- Presses a conveyor belt's bare margin down where the belt turns from level to a 30° rise. Four wheels share the bend.
- Load: a belt at 1,200 N lifts with 620 N, so 155 N a wheel; take 200 N.
- Belt speed is 0.245 m/s.
- Fixed 12 mm axle with 32 mm between its flange and its retaining ring.
- Bearings: two sealed, 12 × 28 × 8 mm, one flush in each end.
- The next wheel's axis is 44.1 mm away, and the plastic shroud around both has a radius of 22 mm.
- Splashed with water; up to 60 °C.
- 240 a year.

The outer rings turn under a steady load, so they must sit tight or they creep. A nylon wheel would be quieter, but from 20 to 60 °C its 28 mm seat grows about 0.1 mm, far more than a press fit holds. Steel grows with the bearing.

So I turn the wheel from S235 bar and zinc plate it with the seats masked. The diameter is 40 mm, which leaves 4 mm to the next wheel and 2 mm to the shroud. The width fills the axle's 32 mm.

Each seat is 8 mm deep, 27.979 to 28.000 mm (M7), with a chamfer to start the bearing. A 23 mm bore runs between them and leaves shoulders that touch the outer rings only.

The model, in FreeCAD:

```python
"""Hold-down wheel."""

import FreeCAD as App
import Part
from FreeCAD import Vector

HOLD_BEARING = (12, 17.1, 28, 8)
HOLD_SEAT = HOLD_BEARING[2] - 0.015
HOLD_D = 40
HOLD_W = 32
HOLD_BORE = 23


def lathe(*points):
    """A round piece about z, from the (diameter, z) corners of its section."""
    corners = [Vector(d / 2, 0, z) for d, z in points]
    section = Part.Face(Part.makePolygon(corners + corners[:1]))
    return section.revolve(Vector(0, 0, 0), Vector(0, 0, 1), 360)


def seat(d, size, depth, inside):
    """The section of a wheel's end at z = 0, from its bore through the bearing's seat to its rim."""
    return [(inside, -depth), (size, -depth), (size, -0.5), (size + 1, 0), (d - 2, 0), (d, -1)]


width = HOLD_W
end = seat(HOLD_D, HOLD_SEAT, HOLD_BEARING[3], HOLD_BORE)

result = lathe(*end, *[(d, -width - z) for d, z in reversed(end)])
Part.show(result)
```
